- Steers a cargo tricycle; the rider sits upright behind it.
- Datum: middle of the bar, where the stem clamps it over a width of 28 mm.
- Display: two clamps, 10 mm wide, centred 35 mm either side of the middle.
- Each end, measured inward along the bar: a grip over the first 105 mm, then a brake lever, with the shifter on the right and the buttons and bell on the left, out to 182 mm at most. All need a straight seat.
- Stem, grips and controls are standard parts for a 22.2 mm bar.
- Load: 400 N downward at the middle of one grip.
- Hands, sweat, rain and salt.
- 300 a year.

The clamps fix the outside at 22.2 mm, which leaves the wall and the shape to choose. I take 6061-T6 aluminium tube with a 3 mm wall, bent twice and anodised, so there is no paint for the clamps to crush.

The hand's 400 N acts 240 mm out from the stem clamp's edge, which makes 96 N m. On 772 mm³ that is 125 MPa, about half the alloy's yield.

For an upright rider each arm sweeps back 20 degrees, and the sweep is tipped up by 10 degrees, so the ends come 75 mm back and 13 mm up. The bar is about 615 mm wide.

The bends have a 150 mm radius, nearly seven diameters, which is gentle on this temper. They leave 195 mm straight at each end for the 182 mm of grip and controls, and 137 mm straight in the middle for the stem and display.

The model, in FreeCAD:

```python
"""Handlebar."""

import FreeCAD as App
import Part
from FreeCAD import Vector
from math import cos, radians, sin, tan

BAR_D, BAR_WALL, BAR_MID, BAR_ARM, BAR_R, BAR_SWEEP, BAR_RISE = 22.225, 3, 95, 222, 150, 20, 10

d = BAR_D
wall = BAR_WALL
radius = BAR_R

sweep_ = radians(BAR_SWEEP)
way_x, way_y = cos(sweep_), sin(sweep_)
end_x, end_y = BAR_MID + BAR_ARM * way_x, BAR_ARM * way_y

# Distance from each bend's corner to its tangent points
setback = radius * tan(sweep_ / 2)
bend_x, bend_y = BAR_MID + setback * way_x, setback * way_y

# Middle of each bend's arc
arc_x = BAR_MID - setback + radius * sin(sweep_ / 2)
arc_y = radius * (1 - cos(sweep_ / 2))

left_end = Vector(-end_x, end_y, 0)
left_bend = Vector(-bend_x, bend_y, 0)
left_mid = Vector(-BAR_MID + setback, 0, 0)
right_mid = Vector(BAR_MID - setback, 0, 0)
right_bend = Vector(bend_x, bend_y, 0)
right_end = Vector(end_x, end_y, 0)

path = Part.Wire([
    Part.LineSegment(left_end, left_bend).toShape(),
    Part.Arc(left_bend, Vector(-arc_x, arc_y, 0), left_mid).toShape(),
    Part.LineSegment(left_mid, right_mid).toShape(),
    Part.Arc(right_mid, Vector(arc_x, arc_y, 0), right_bend).toShape(),
    Part.LineSegment(right_bend, right_end).toShape(),
])


def sweep_circle(r):
    profile = Part.Wire([Part.makeCircle(r, left_end, Vector(way_x, -way_y, 0))])
    return path.makePipeShell([profile], True, False)


# The bar is bent flat, then tilted about its middle to give the rise
result = sweep_circle(d / 2).cut(sweep_circle(d / 2 - wall))
result = result.rotated(Vector(0, 0, 0), Vector(1, 0, 0), BAR_RISE)
Part.show(result)
```
